Design the centre block of a universal joint in the shaft that turns a picking robot's tool. Two forks meet at right angles, each with closed ears 22 mm apart. Flanged bushes sit in the ears, with flanges 1 mm thick on the inside and bores for 6 mm pins. Four hardened pins, 6 h6 × 14, carry the block; their outer ends lie 17.2 mm from the joint's centre. The joint passes 9 N m at peak while it tilts by up to 40°, and the flanges take the block's end thrust. It runs dry. With two joints in each robot, 80 blocks are made a year.

Closed ears with bushes flanged on the inside rule out a one-piece cross with fixed trunnions, because it couldn't be put in. So the block goes between the ears bare, and the four pins are pressed in from outside through the bushes.

Between the flanges there is 22 − 2 = 20 mm. The block is 19.9 mm square, which leaves 0.05 mm of play at each end. Two holes of 5.97 mm cross at its centre and hold the 6 mm pins by interference, each over 6.7 mm.

At 40° the torque on the cross grows to 9 / cos 40° = 11.7 N m. On bushes about 14 mm from the centre that is 11.7 / 0.028 = 420 N on each pin. Steel 42CrMo4 holds such short press fits under reversing load. The block is milled 12 mm thick, with 3.5 mm chamfers at its corners, and blackened.

CAD program (build123d, mm):

```python
"""Cross."""

from build123d import *

TIGHT = 0.03
FORK_GAP = 22
CROSS_T = 12
CROSS_PLAY = 0.05
TRUNNION_D = 6
BUSH_WALL = 1
DOWN = (Align.CENTER, Align.CENTER, Align.MAX)


def facing(at, out):
    """A place on a face, with z pointing out of it."""
    return Plane(origin=at, z_dir=out).location


def bore(d, deep):
    Cylinder(d / 2, deep, align=DOWN, mode=Mode.SUBTRACT)


CROSS_W = FORK_GAP - 2 * (BUSH_WALL + CROSS_PLAY)


def cross_outline():
    with BuildSketch() as outline:
        Rectangle(CROSS_W, CROSS_W)
        chamfer(outline.vertices(), 3.5)
    return outline.sketch


with BuildPart() as cross:
    extrude(cross_outline(), CROSS_T / 2, both=True)
    with Locations(facing((CROSS_W, 0, 0), (1, 0, 0)), facing((0, CROSS_W, 0), (0, 1, 0))):
        bore(TRUNNION_D - TIGHT, 2 * CROSS_W)

result = cross.part
```
